- One of 24 overlapping coils, 15° apart, that are cast in epoxy as the stator winding of a flywheel generator.
- Datum: the machine's axis and the rotor's underside. The rotor has eight teeth, is 720 mm across and 280 high, and turns at up to 7,700 rpm.
- Between rotor and stator iron, copper may lie from radius 366 to 376.
- The finished winding is lowered into the iron ring, whose bore is 757 and whose ends are level with the rotor's, at 0 and 280 over the datum. The rotor is then lowered into the winding.
- Below the rotor, copper may lie from 27 to 5 mm under the datum; above, up to 308 over it.
- One end is soldered to a connector at radius 319 under the rotor, the other to a ring of radius 405 above it.
- 130 A for 15 s, at up to 1,027 Hz.
- 2,400 a year.

The order of assembly decides the shape. The lower end must pass the iron's bore, so it turns inward, under the rotor. The upper end must let the rotor in, so it turns outward. The coil is therefore a Z: wound flat on a former, then pressed.

Its legs are 10 mm thick and fill the radial room. Their centres lie 22.5° apart, half a tooth pitch, so one leg faces a tooth while the other faces a gap. The eye spans 15.5° and takes one leg from each neighbour. Alternate coils stand 12 mm higher, so the 10 mm end turns cross with 2 mm between them. The coil is 320 mm high.

There are no iron slots to shield the copper at 1,027 Hz, so I use litz of 280 strands, 0.2 mm each. Fourteen turns of 8.8 mm² carry 130 A at 15 A/mm². That is high, but in 15 s it warms the copper by only about 18 K.

CAD program (build123d, mm):

```python
"""Armature coil. Litz wire, pressed to a Z. The legs of its two neighbours lie in its eye.
z = 0 is the coil's underside: 27 mm under the rotor's underside, or 15 for the higher coils."""

import math
from build123d import *

TIP_R = 360
AIR_GAP = 4
RESIN = 2
COIL_T = 10
COILS = 24
COIL_IN = 319
COIL_OUT = 405
COIL_H = 320
CUT = Mode.SUBTRACT


def polar(r, angle):
    return r * math.cos(math.radians(angle)), r * math.sin(math.radians(angle))


def bent_section(line, t, r, plane):
    """The section of a strip of thickness t along a centre line with bends of inside radius r."""
    line = [Vector(*p) for p in line]
    sides = [(b - a).normalized().rotate(Axis.Z, 90) * (t / 2) for a, b in zip(line, line[1:])]
    mitres = [sides[0], *((a + b) / (1 + a.dot(b) / a.dot(a)) for a, b in zip(sides, sides[1:])), sides[-1]]
    outline = [p - m for p, m in zip(line, mitres)] + [p + m for p, m in zip(line, mitres)][::-1]
    with BuildSketch(plane) as section:
        Polygon(*[(p.X, p.Y) for p in outline], align=None)
        for p, m, a, b in zip(line[1:], mitres[1:], sides, sides[1:]):
            inward = m if a.cross(b).Z > 0 else -m
            fillet(section.vertices().sort_by_distance(p + inward)[0], r)
            fillet(section.vertices().sort_by_distance(p - inward)[0], r + t)
    return section.sketch


wall, reach = TIP_R + AIR_GAP + RESIN + COIL_T / 2, 1.2 * COIL_OUT
span, eye = 360 / COILS - 0.25, 180 / COILS + 0.25
section = bent_section([(COIL_IN - 5, COIL_T / 2), (wall, COIL_T / 2), (wall, COIL_H - COIL_T / 2), (COIL_OUT + 5, COIL_H - COIL_T / 2)], COIL_T, 3, Plane.XZ)
with BuildPart() as coil:
    with BuildSketch() as plan:
        Polygon((0, 0), polar(reach, -span), polar(reach, span), align=None)
        Circle(COIL_OUT, mode=Mode.INTERSECT)
        Rectangle(2 * COIL_IN, reach, mode=CUT)
        fillet(plan.vertices().group_by(Axis.X)[1], 24)
        fillet(plan.vertices().group_by(Axis.X)[0], 40)
    extrude(amount=COIL_H)
    revolve(section.rotate(Axis.Z, -2 * span), Axis.Z, 4 * span, mode=Mode.INTERSECT)
    with BuildSketch():
        Polygon((0, 0), polar(reach, -eye), polar(reach, eye), align=None)
        Circle(wall + COIL_T / 2 + 4, mode=Mode.INTERSECT)
        Circle(wall - COIL_T / 2 - 4, mode=CUT)
    extrude(amount=COIL_H, mode=CUT)

result = coil.part
```
